Ultrasonic sensors look out through the rounded corners of a robot's base. Each needs a neat black surround that also holds it.

Datum: the skin's outer face, midway between the sensor's two openings; depth runs inward along the sensor's axis.

- Skin: ABS, 3 mm thick, upright, curved R115 outside.
- Openings: two holes of 19.5 mm, 26 mm apart side by side, both parallel to the axis.
- Sensor: two round 16 mm transducers on the same spacing. Its mounting face lies 17 mm deep.
- The sensor's two ears take 2.9 mm tapping screws, 54 mm apart, which reach 7.5 mm past the mounting face.
- From outside the surround should be flush with the skin.
- Load: an 18 g sensor, and knocks through the skin.
- 400 a year.

One face must follow an R115 curve while the other stays flat and square to the sensor. At 400 a year I print this in PA12 powder, which needs no mould, and dye it black.

Two collars of 18.9 mm stand in the 19.5 mm holes with 0.3 mm of play all round, and are trimmed to the skin's own curve so that they end flush. Their 16.6 mm bores leave the transducers 0.3 mm clear, and a wall of 1.15 mm.

Behind the skin a pad of 64 × 23.5 mm joins the collars. Its front is curved to the inner face, 0.1 mm short of it for adhesive, so nothing shows outside. Its back is flat at 17 mm depth, where the sensor seats. The pad is still about 10 mm thick at the screws, so the 2.3 mm pilot holes can be 8 mm deep and stay closed toward the skin.

CAD program (CadQuery, mm):

```python
"""Corner sonar bezel."""

import cadquery as cq

WALL = 3
BOND = 0.1
CORNER_R = 115
SONAR_PITCH = 26
SONAR_D = 16
SONAR_COLLAR = 19.5
SONAR_BACK = 17
SONAR_EARS = 54


def column(inset):
    """An upright length of the skin's corner, with its outside through the origin."""
    return cq.Workplane("XZ", origin=(0, 0, -CORNER_R)).circle(CORNER_R - inset).extrude(20, both=True)


def sonar_bezel():
    """Two collars that stand flush in the cover, on a pad that is bonded behind it."""
    back = cq.Workplane("XY", origin=(0, 0, -SONAR_BACK))
    sonars = [(SONAR_PITCH / 2, 0), (-SONAR_PITCH / 2, 0)]
    ears = [(SONAR_EARS / 2, 0), (-SONAR_EARS / 2, 0)]
    pad = (
        back.box(SONAR_EARS + 10, SONAR_COLLAR + 4, SONAR_BACK, centered=(True, True, False))
        .edges("|Z")
        .fillet(4)
        .intersect(column(WALL + BOND))
    )
    collars = (
        cq.Workplane("XY", origin=(0, 0, -SONAR_BACK))
        .pushPoints(sonars)
        .circle(SONAR_COLLAR / 2 - 0.3)
        .extrude(SONAR_BACK + 2)
        .intersect(column(0))
    )
    return (
        pad.union(collars)
        .copyWorkplane(cq.Workplane("XY", origin=(0, 0, -SONAR_BACK)))
        .pushPoints(sonars)
        .circle((SONAR_D + 0.6) / 2)
        .cutBlind(SONAR_BACK + 1)
        .copyWorkplane(cq.Workplane("XY", origin=(0, 0, -SONAR_BACK)))
        .pushPoints(ears)
        .circle(2.3 / 2)
        .cutBlind(8)
    )


result = sonar_bezel()
```
